This part tops a glass gel column, carries a buffer vessel and locks a cooling core. Heights are from the flat on which the vessel's neck seats.

- Glass tube, bonded in: 32 mm outside, 28 mm bore, top at −12 mm.
- Vessel neck: 50.8 mm bore, 65.4 mm flange, sealed by a 52 × 2.5 mm O-ring. An M68 × 2 nut reaches down to −9 mm; clamp load 110 N, torque 2.5 N m.
- Core head: 37.9 mm round with two flats; its shoulder rests at +21 mm. Two opposite lugs, 11.4 mm in diameter, centred at 15.5 mm radius, lie from +3 to +7 mm when locked. They drop in and turn 90°; the lock must pull down and hold itself.
- Two rubber cords, 3 × 20 mm, give the lugs a click.
- Buffer must flow down into the glass.
- 4 to 50 °C, bleach; 300 a year.

Most of the part is round, so it is turned from acrylic bar; the bayonet is then milled with a keyseat cutter.

Acrylic grows more than glass, so the socket is 33 mm, with room for elastic adhesive. Its last 3 mm narrow to 32.2 mm to centre the tube, which butts on a ledge of 28 mm bore. From 2 mm above the ledge a cone opens to the 38 mm bore that guides the core head.

The thread is 12.5 mm long. In the flat, a groove 2 mm deep squeezes the O-ring by a fifth, and its 53 mm inner side stretches the ring so that it stays put. A 50.4 mm collar centres the neck.

Two countersunk entry grooves lead to 12 mm wide tracks. Their roofs fall 5 mm a turn, which is 2.3° at 20 mm radius: shallow enough to hold by friction. The cords stand in drilled holes 6° before the locked position, just proud enough for the lugs to squeeze past.

The part in build123d (millimetres):

```python
"""Connector. The solid stands on its lower end at z = 0, which puts the brief's flat at z = 26.
GLASS_TOP and the names in _Z are heights on another scale, on which that flat is at 162."""

from math import cos, radians, sin, tan
from build123d import *

DOWN = (Align.CENTER, Align.CENTER, Align.MAX)
CEMENT = 0.1  # play of the rubber cords in their holes
BOND = 1  # play for elastic adhesive, which lets acrylic swell and warm round the glass
LAND_H = 3  # at the floor of the socket, a close land centres the glass
GLASS_D, GLASS_BORE = 32, 28
GLASS_TOP = 150
LAND_D = 32.2
GROOVE_W = 3.4
GROOVE_H = 2
SMALL_RING = 52
RING_STRETCH = 1
UNION_D = 68
THREAD_LEAD_IN = 1.3
LEAD_IN = 1
CONNECTOR_Z, CONNECTOR_D, THREAD_Z, SHOULDER_Z = 136, 63.5, 149.5, 162
COLLAR_D, COLLAR_BORE, COLLAR_Z, FUNNEL_Z, THROAT = 50.4, 38, 183, 156, 2
LUG_R, LUG_D, LUG_Z, LUG_T, LUG_PLAY, LOCK_TURN = 15.5, 11.4, 165, 4, 0.3, 90
TRACK_W, TRACK_Z, MOUTH_D = LUG_D + 2 * LUG_PLAY, LUG_Z - LUG_PLAY, 15
RAMP_LEAD, RAMP_LEAN, OVERRUN = 5, 4, 6  # mm a turn, degrees across, and spare degrees of track
BITE_R, BITE_ANGLE = 20, 11.4  # where the lug's leading edge meets the ramp
DETENT_D = 3
DETENT_Z = 162
DETENT_R = 22.1
DETENT_ANGLE = 6


def polar(r, angle):
    return r * cos(radians(angle)), r * sin(radians(angle))


DETENT_PLACES = [polar(DETENT_R, entry - LOCK_TURN + DETENT_ANGLE) for entry in (0, 180)]


def turned(*profile):
    """A body of revolution from (radius, height) corners."""
    with BuildPart() as part:
        with BuildSketch(Plane.XZ):
            Polygon(*profile, align=None)
        revolve(axis=Axis.Z)
    return part.part


def tube(d, bore, length):
    with BuildPart() as part:
        with BuildSketch():
            Circle(d / 2)
            Circle(bore / 2, mode=Mode.SUBTRACT)
        extrude(amount=length)
    return part.part


def ring_groove(ring, face):
    return Pos(0, 0, face - GROOVE_H) * tube(ring + RING_STRETCH + 2 * GROOVE_W, ring + RING_STRETCH, GROOVE_H)


def ramp():
    """The roof over the track that starts at +x, with the locked lug's top as z = 0."""
    start, span, half = -LOCK_TURN - 45, 180, TRACK_W / 4
    low, lean = RAMP_LEAD * (start + LOCK_TURN + BITE_ANGLE) / 360, half * tan(radians(RAMP_LEAN))
    with BuildPart() as part:
        with BuildSketch(Plane.XZ):
            Polygon((BITE_R - half, lean), (BITE_R + half, -lean), (BITE_R + half, 2 * LUG_T), (BITE_R - half, 2 * LUG_T), align=None)
        sweep(path=Edge.make_helix(RAMP_LEAD, RAMP_LEAD * span / 360, BITE_R), is_frenet=True)
    return Pos(0, 0, low) * Rot(0, 0, start) * part.part


def track():
    roof = Pos(0, 0, LUG_Z + LUG_T - TRACK_Z) * ramp()
    with BuildPart() as part:
        with BuildSketch():
            SlotArc(Edge.make_circle(LUG_R, start_angle=-LOCK_TURN - OVERRUN, end_angle=0), TRACK_W)
            Circle(COLLAR_BORE / 2 - 1, mode=Mode.SUBTRACT)
        extrude(amount=2 * LUG_T)
        add(roof, mode=Mode.SUBTRACT)
    return part.part


thread, shoulder, top, seat, funnel, floor = (z - CONNECTOR_Z for z in (THREAD_Z, SHOULDER_Z, COLLAR_Z, GLASS_TOP, FUNNEL_Z, TRACK_Z))
body, crest, collar, bore, socket = CONNECTOR_D / 2, UNION_D / 2, COLLAR_D / 2, COLLAR_BORE / 2, (GLASS_D + BOND) / 2
lug_track = track()
with BuildPart() as part:
    add(turned((socket, 0), (body - LEAD_IN, 0), (body, LEAD_IN), (body, thread), (crest, thread + crest - body),
               (crest, shoulder - THREAD_LEAD_IN), (crest - THREAD_LEAD_IN, shoulder), (collar, shoulder),
               (collar, top - LEAD_IN), (collar - LEAD_IN, top), (bore + LEAD_IN, top), (bore, top - LEAD_IN), (bore, funnel),
               (GLASS_BORE / 2, seat + THROAT), (GLASS_BORE / 2, seat), (LAND_D / 2, seat), (LAND_D / 2, seat - LAND_H), (socket, seat - LAND_H)))
    add(ring_groove(SMALL_RING, shoulder), mode=Mode.SUBTRACT)
    with Locations((0, 0, floor)), PolarLocations(0, 2):
        add(lug_track, mode=Mode.SUBTRACT)
    with Locations((0, 0, top)), PolarLocations(LUG_R, 2):  # entry grooves
        CounterSinkHole(TRACK_W / 2, MOUTH_D / 2, top - floor, 90)
    with Locations(*[(*place, top) for place in DETENT_PLACES]):
        Cylinder((DETENT_D + CEMENT) / 2, COLLAR_Z - DETENT_Z, align=DOWN, mode=Mode.SUBTRACT)

result = part.part
```
